This is the moving half of the shears that cut a loom's weft, 771 times a minute in three shifts. Sizes are in mm from the pivot axis, y to the rear and z up.
- Pivot: a shoulder screw 8 in diameter with an 8 long shoulder. A wave spring takes 2 of that length and presses the blade on the fixed one with 70 N.
- Fixed edge: on the blade's left (−x), level at z 0, from y 20 to 65. The weft enters freely at y 61, z 2 and must then be cut.
- Rest stop: a level face at z −6, y −42 to −25.
- Return spring: 7.5 inside, along z −30, midway in the blade's thickness. It pushes rearward and ends at y −3.
- Drive: at each pick a cam comes from the rear. Its upright face, z −77 to −48, stops at y 17.4.
- Lint; no oil near the cloth.
- 800 a year.

The shoulder leaves 8 − 2 = 6 mm, so the blade is one flat profile 6 thick. It is laser-cut from O1 gauge plate, reamed at the pivot and hardened for the edge's sake. The pivot's bore is then honed to 10 H7, because a finished hole would change its size in hardening.

The pivot runs without oil: 10° there and back on a radius of 4 is 1.4 mm a pick, or about 1.5 km a day, and steel on steel would soon wear loose. The bore therefore takes a pressed-in PTFE-lined bush, 8 inside, 10 outside and 5.5 long, that stays 0.25 below both faces, clear of the fixed blade and the wave spring.

Hardened O1 easily cracks at sharp inner corners. The one between arm and blade, at y 12, z 2, has a radius of 3, and so do the two between arm and tail, at y −9, z −6 and at y −3, z −14. The two at the root of the spring's tab, at y −3, z −28.5 and −31.5, have 0.5 and end 2 from the spring's axis. At the blade's faces the spring begins 2.25 from that axis, so it still sits flat.

At rest the edge stands 7.5 above the fixed one where the weft crosses, so the yarn slips in. It needs 7° to close there. The lower arm ends in a rounded nose at y 28. The cam pushes that back to 17.4, and 10.6 on an arm of about 60 turns the blade 10°. The edge therefore passes the fixed one by almost 3 at the weft.

The tail's flat underside lies on the stop over 12 of length. On the arm, a tab 3 high enters the return spring; across its corners it measures 6.7, inside a bore of 7.5, so the spring cannot slip off. A tab 4 high would leave only 0.25 for the radius at its root.

From y 45 outward, the underside is bevelled on the side away from the fixed blade. The bevel's end at y 45 is still drawn as a sharp inner corner, where the blade could crack; it needs a radius of 1 before hardening.

The part in FreeCAD (millimetres):

```python
"""Cutter blade. A wave spring on its pivot presses it against the fixed blade; the tab on its lower arm holds the return spring."""

import math
import FreeCAD as App
import Part
from FreeCAD import Vector

PIVOT_BORE = 10  # H7, honed after hardening; its pressed-in bush 8 x 10 x 5.5 runs on a shoulder screw of 8
CUTTER_BEVEL = (1, 10, 45)  # the bevel's plane: its z at the face toward the fixed blade, its rise across the thickness, the y where it begins
BLADE_HALF = 3
CUTTER_SPRING, SPRING_SEATS = (0, -30), (-29, -3)  # its axis in (x, z) and its ends in y, from the pivot


def closed(runs):
    """A face bounded by runs of one point (a corner) or three (an arc), joined by straight lines."""
    edges = []
    for run, following in zip(runs, runs[1:] + runs[:1]):
        if len(run) == 3:
            edges.append(Part.Arc(*run).toShape())
        if run[-1].distanceToPoint(following[0]) > 1e-6:
            edges.append(Part.LineSegment(run[-1], following[0]).toShape())
    return Part.Face(Part.Wire(edges))


def outline(points, x):
    """A polygon through (y, z) or (y, z, corner radius), in the plane at x."""
    spots, runs = [Vector(x, p[0], p[1]) for p in points], []
    for k, (point, spot) in enumerate(zip(points, spots)):
        run = [spot]
        if len(point) > 2:
            radius = point[2]
            back = (spots[k - 1] - spot).normalize()
            ahead = (spots[(k + 1) % len(spots)] - spot).normalize()
            half = back.getAngle(ahead) / 2
            reach = radius / math.tan(half)
            middle = (back + ahead).normalize() * (radius / math.sin(half) - radius)
            run = [spot + back * reach, spot + middle, spot + ahead * reach]
        runs.append(run)
    return closed(runs)


(edge, rise, start), seat, z = CUTTER_BEVEL, SPRING_SEATS[1], CUTTER_SPRING[1]
tab = [(seat, z + 1.5, 0.5), (seat - 4, z + 1.5, 1), (seat - 4, z - 1.5, 1), (seat, z - 1.5, 0.5)]  # the radii at its root end inside the spring
profile = outline([(-37, -6), (-9, -6, 3), (seat, -14, 3), *tab, (seat, -48, 5), (18, -68, 5), (28, -68, 4.9), (28, -58, 4.9), (12, -42, 8), (12, 2, 3), (65, 8), (64, 12), (8, 14, 5), (-37, 5)], -BLADE_HALF)
blade = profile.extrude(Vector(2 * BLADE_HALF, 0, 0))

corners = [(-BLADE_HALF, edge), (BLADE_HALF, edge), (BLADE_HALF, edge + rise), (-BLADE_HALF, edge)]
bevel = Part.Face(Part.makePolygon([Vector(u, start, v) for u, v in corners])).extrude(Vector(0, 66 - start, 0))
bore = Part.makeCylinder(PIVOT_BORE / 2, 2 * BLADE_HALF + 2, Vector(-BLADE_HALF - 1, 0, 0), Vector(1, 0, 0))

result = blade.cut(bevel).cut(bore)
Part.show(result)
```
